- Joins a landing leg to the underside of a drone's floor.
- Datum: the point where the leg's axis meets the floor's underside.
- The leg is a carbon tube, 20 × 17, leaning outward by 20° from vertical. It ends 10.4 mm short of the datum and must come out for replacement.
- Floor: flat laminate with two 4.5 mm holes, 16.5 mm fore and aft of the datum and 3 mm inboard. M4 screws reach 6 mm below it. Its edge runs 8.7 mm outboard of the datum.
- Hard landing: 177 N upward at the skid, 208 mm below and 76 mm outboard of the datum.
- Mud, rain and grit.
- Number needed: 400 a year.

A landing tries to tip the foot, which overhangs the floor by 4 mm, over the floor's edge, 8.7 mm outboard. The moment is 177 N × 67 mm = 11.9 N m, and the screws hold it at 11.7 mm from that edge: 1010 N, or 510 N each. Setting them inboard lengthens that lever.

The socket is 6061, milled from bar, with the 20° face and its two threads cut on an angle plate. The foot is 44 mm long, which places the M4 threads clear of the tube's bore; they are 8 mm deep for 6 mm of screw.

Below it a 24 mm sleeve holds 33 mm of tube. Its bore is 20.1 mm and its wall 2 mm, so one M3 screw across a 1 mm slit can close it, and a broken leg slides out. The ear is 10 mm thick and only 12 mm long, at the sleeve's open end, where the slit gives most.

The part in FreeCAD (millimetres):

```python
"""Leg socket. The origin is the datum; z runs up the leg's axis, 20 degrees from vertical, x fore and aft, and +y to the outboard side."""

import FreeCAD as App
import Part
from FreeCAD import Vector
from math import cos, hypot, radians, sin, sqrt, tan

PITCH = {3: 0.5, 4: 0.7, 5: 0.8}
CLEAR = {3: 3.4, 4: 4.5}
SEAT_PLAY = 0.1  # a ground tube in its open clamp
SLIT = 1
FLOOR_Z = 228
PAD_D = 40
LEG_LEAN = 20
GEAR_TUBE, FITTING_D, EAR_T, EAR_BOLT, EAR_OUT = (20, 1.5), 24, 10, 17.5, 21
TEE_SEAT = 12
LEG_L = 199
FOOT_W, FOOT_NECK, FOOT_END, FOOT_BOLT = 44, -12, -45, (16.5, 3)
SKID_Z = PAD_D / 2
LEG_RUN = (FLOOR_Z - SKID_Z) / cos(radians(LEG_LEAN))
SIDES = (1, -1)


def bore(shape, at, way, diameter, depth):
    """A hole that runs from at along way."""
    return shape.cut(Part.makeCylinder(diameter / 2, depth, at, way))


def tap(shape, at, way, size, depth):
    """Blind thread, drilled three pitches deeper."""
    shape = bore(shape, at, way, size, depth)
    return bore(shape, at, way, size - PITCH[size], depth + 3 * PITCH[size])


def pinch(shape, at, way, thickness):
    """Screw across a slit ear: clear in the near half, tapped in the far one."""
    shape = bore(shape, at, way, 3, thickness + 1)
    return bore(shape, at, way, CLEAR[3], thickness / 2)


def ribbed(diameter, right, thickness, radius, z):
    """Section of a sleeve with a rib out to right along y, blended by the cutter's radius."""
    r, half = diameter / 2, thickness / 2
    x = half + radius
    y = sqrt((r + radius) ** 2 - x ** 2)
    on_x, on_y = x * r / (r + radius), y * r / (r + radius)
    # middle of the blend, seen from its centre
    way_x, way_y = -1 - x / (r + radius), -y / (r + radius)
    length = hypot(way_x, way_y)
    mid_x, mid_y = x + radius * way_x / length, y + radius * way_y / length
    rib = Part.makePolygon([
        Vector(half, y, z),
        Vector(half, right, z),
        Vector(-half, right, z),
        Vector(-half, y, z),
    ])
    arcs = [
        Part.Arc(Vector(-half, y, z), Vector(-mid_x, mid_y, z), Vector(-on_x, on_y, z)),
        Part.Arc(Vector(-on_x, on_y, z), Vector(0, -r, z), Vector(on_x, on_y, z)),
        Part.Arc(Vector(on_x, on_y, z), Vector(mid_x, mid_y, z), Vector(half, y, z)),
    ]
    return Part.Face(Part.Wire(rib.Edges + [a.toShape() for a in arcs]))


def slit_saw(centre, radius=20):
    """A slit across x that ends in the saw's round; the saw leaves from centre along -z."""
    z, y = centre
    x = -SLIT / 2
    low = z - 2 * radius
    arc = Part.Arc(Vector(x, y - radius, z), Vector(x, y, z + radius), Vector(x, y + radius, z))
    sides = Part.makePolygon([
        Vector(x, y + radius, z),
        Vector(x, y + radius, low),
        Vector(x, y - radius, low),
        Vector(x, y - radius, z),
    ])
    return Part.Face(Part.Wire([arc.toShape()] + sides.Edges)).extrude(Vector(SLIT, 0, 0))


FOOT_SAW = (FOOT_END + 8, 28.5)
FOOT_PLANE = App.Placement(Vector(0, 0, 0), App.Rotation(Vector(1, 0, 0), -LEG_LEAN))  # the floor's underside


def make_leg_socket():
    r = FITTING_D / 2

    # foot, cut off along the floor
    foot = Part.makeBox(FOOT_W, FITTING_D, 20, Vector(-FOOT_W / 2, -r, FOOT_NECK))
    corners = [e for e in foot.Edges if abs(e.BoundBox.ZLength - 20) < 0.01]
    foot = foot.makeFillet(4, corners)
    above = Part.makeBox(80, 80, 40, Vector(-40, -40, 0))
    foot = foot.cut(above.transformed(FOOT_PLANE.toMatrix()))

    # sleeve with its ear
    sleeve = ribbed(FITTING_D, EAR_OUT, EAR_T, 5.2, FOOT_END).extrude(Vector(0, 0, FOOT_NECK - FOOT_END))

    # relief above the ear, rounded where the slope meets the neck
    radius = 5.2
    corner_z = FOOT_END + 21
    run = radius * tan(radians(22.5))
    centre_y, centre_z = r + radius, corner_z + run
    start = Vector(-r, r, centre_z)
    middle = Vector(-r, centre_y - radius * cos(radians(22.5)), centre_z - radius * sin(radians(22.5)))
    end = Vector(-r, r + run * cos(radians(45)), corner_z - run * sin(radians(45)))
    outline = Part.makePolygon([
        end,
        Vector(-r, EAR_OUT, FOOT_END + 12),
        Vector(-r, 30, FOOT_END + 12),
        Vector(-r, 30, FOOT_NECK),
        Vector(-r, r, FOOT_NECK),
        start,
    ])
    relief = Part.Face(Part.Wire(outline.Edges + [Part.Arc(start, middle, end).toShape()]))
    sleeve = sleeve.cut(relief.extrude(Vector(2 * r, 0, 0)))

    socket = foot.fuse(sleeve).removeSplitter()
    socket = bore(socket, Vector(0, 0, FOOT_END), Vector(0, 0, 1), GEAR_TUBE[0] + SEAT_PLAY, TEE_SEAT + LEG_L - LEG_RUN - FOOT_END)
    socket = pinch(socket, Vector(EAR_T / 2, EAR_BOLT, FOOT_END + 6), Vector(-1, 0, 0), EAR_T)
    down = FOOT_PLANE.Rotation.multVec(Vector(0, 0, -1))
    for side in SIDES:
        at = FOOT_PLANE.multVec(Vector(side * FOOT_BOLT[0], -FOOT_BOLT[1], 0))
        socket = tap(socket, at, down, 4, 8)
    return socket.cut(slit_saw(FOOT_SAW)).removeSplitter()


result = make_leg_socket()
Part.show(result)
```
